Copper jaws lose grip when they run warm for years, so a separate spring has to back each one up. Datum: underside of the copper bar that carries the jaw, on its centre line; z up.

- Bar: 2.5 thick, and 18.5 wide for 11.2 mm from its free end, where the spring goes on.
- Jaw: 22 wide outside at its foot. Higher up, from z 17 to 28, its leaves are 11 apart over their outer faces with a 6 mm blade in place, about 0.6 less when empty.
- Push each leaf inward with about 40 N near z 20.
- Side room: x ±12.6.
- Below the bar there is a notch 8.4 long and 2 deep, open at both sides.
- It must keep its force at the jaw's working heat.
- 360,000 a year.

Stainless spring strip holds its force at temperatures where copper creeps, and it needs no plating. I make the spring a single U of 0.8 mm strip that passes under the bar and up both sides.

The strip is 8 mm wide, which fits the notch with 0.2 mm at each edge. Its lower bends, 4.8 mm inside, rest on the bar's edges, so the spring centres itself and hangs only 1.7 mm below. Once fitted, the legs rise 0.3 to 0.5 mm outside the jaw's foot, then lean in by 40° to press on the leaves at z 20. Their tips turn outward again, so a smooth bend touches the copper, not a sheared edge.

At 40 N the stress at the bottom is 40 × 21.7 / (8 × 0.8² / 6) = about 1,000 MPa, which calls for hard-rolled 301. The large radii, six times the thickness, suit such hard strip. It is sheared from strip of its own width and formed on a multi-slide, with almost no scrap.

Each leg must spread about 4.85 mm to give 40 N. A spring made to its fitted shape, with legs only 0.1 mm inside the leaves' faces, would press with under 1 N. So I close each lower bend 14.5° past square, and the free legs stand about 1.3 mm apart where they press: (11 - 1.3) / 2 = 4.85 mm of spread. A tool must hold them apart while the spring slides onto the bar.

The spread also opens the lower bends and bows the strip under the bar, which pushes the legs outward at their foot. With the bends closed and nothing else changed, they would reach x 12.9, past the 12.6 there is. The straights on both sides of each lower bend are therefore 0.6 mm shorter, which keeps the fitted legs within x 12.3.

CAD program (CadQuery, mm):

```python
"""Jaw spring in its free shape. Z = 0 is its own underside, 1.7 below the underside of the bar once fitted."""

from math import copysign, cos, radians, sin
import cadquery as cq

BLADE_T = 6
COPPER = 2.5
COPPER_R = 2
JAW_W = 22
JAW_FLAT = JAW_W / 2 - COPPER - COPPER_R
SPRING_T, SPRING_W, SPRING_R, SPRING_KNEE, SPRING_BITE = 0.8, 8, 4.8, 40, 0.1
SPRING_SLANT = (JAW_FLAT + SPRING_R - COPPER - BLADE_T / 2 + SPRING_BITE - (2 * SPRING_R + SPRING_T) * (1 - cos(radians(SPRING_KNEE)))) / sin(radians(SPRING_KNEE))
SPRING_CLOSE = 14.5  # each lower bend closes this far past square, for 40 N when the legs are spread over the leaves
SPRING_TRIM = 0.6  # off the straights beside each lower bend, so that the spread legs keep within their side room
SPRING_LEG = [(JAW_FLAT - SPRING_TRIM, 90 + SPRING_CLOSE), (5.7 - SPRING_TRIM, SPRING_KNEE), (SPRING_SLANT, -70), (1.5, 0)]


def bent_strip(leg, thick, radius, width):
    """A strip bent alike on both sides of X = 0, its underside on Z = 0."""
    # Middle line as (x, z, heading): the ends of each straight and the middle of each bend
    x, z, way = 0, thick / 2, 0
    line = [(x, z, way)]
    for straight, angle in leg:
        x, z = x + straight * cos(way), z + straight * sin(way)
        line.append((x, z, way))
        if angle:
            r = copysign(radius + thick / 2, angle)
            for turn in (radians(angle / 2), radians(angle)):
                line.append((
                    x + r * (sin(way + turn) - sin(way)),
                    z + r * (cos(way) - cos(way + turn)),
                    way + turn,
                ))
            x, z, way = line[-1]

    under = [(x + thick / 2 * sin(a), z - thick / 2 * cos(a)) for x, z, a in line]
    over = [(x - thick / 2 * sin(a), z + thick / 2 * cos(a)) for x, z, a in reversed(line)]

    # Out along the underside, back along the top
    half = cq.Workplane("XZ").moveTo(*under[0])
    for side in (under, over):
        for i in range(1, len(side) - 1, 3):
            half = half.lineTo(*side[i]).threePointArc(side[i + 1], side[i + 2])
        half = half.lineTo(*side[-1])
        if side is under:
            half = half.lineTo(*over[0])

    return half.close().extrude(width / 2, both=True).mirror("YZ", union=True)


result = bent_strip(SPRING_LEG, SPRING_T, SPRING_R, SPRING_W)
```
